- A satellite receiver with compass sits in the rear deck of a foam drone. This part closes the deck over it and carries it.
- Datum: centre of the deck's flat, which slopes 14° down toward the tail.
- The flat is 50.4 mm long between its front and rear shoulders, and narrows from about 70 mm wide in front to 59 mm at the rear. The opening in it is 34 mm long and 30 mm wide.
- The receiver is 27 x 27 x 8 mm and weighs 14 g. It hangs from the cover on double-sided tape, centred in the opening.
- Signals from the sky must pass through, and nothing magnetic may be near the compass.
- Loads: the receiver's weight at 3 g, about 0.4 N, and the airstream.
- Full sun, dry weather. 3,000 a year.

Satellite signals and a compass rule out metal and carbon fibre, and the sun rules out plastics that turn brittle outdoors. Unfilled ASA suits both, and at this volume it is injection moulded.

The cover is a plate of 50 x 56 mm, 1.6 mm thick. It drops between the deck's shoulders with 0.2 mm at each end and laps the opening by 8 mm fore and aft and 13 mm at the sides. That is ample width for adhesive on foam.

In the middle is a shallow dome, 3 mm high. It is hollowed by the same 3 mm from below, so its roof stays 1.6 mm like the plate. The hollow is 21.6 x 23.6 mm at the underside, smaller than the receiver, which leaves a flat rim of 2.7 and 1.7 mm for the tape.

The plate's edges have 2° of draft and the dome's sides slope at 25°, so the part leaves a plain two-part mould.

The model, in CadQuery:

```python
"""Receiver cover."""

import cadquery as cq

WALL = 1.6
COVER_SIZE = (50, 56)

cover = cq.Sketch().rect(*COVER_SIZE).vertices().fillet(3)
boss = cq.Sketch().rect(24, 26).vertices().fillet(3)
recess = cq.Sketch().rect(21.6, 23.6).vertices().fillet(2)

pocket = cq.Workplane("XY").placeSketch(recess).extrude(3, taper=25)

result = (
    cq.Workplane("XY")
    .placeSketch(cover)
    .extrude(WALL, taper=2)
    .union(cq.Workplane("XY", origin=(0, 0, WALL)).placeSketch(boss).extrude(3, taper=25))
    .cut(pocket)
)
```
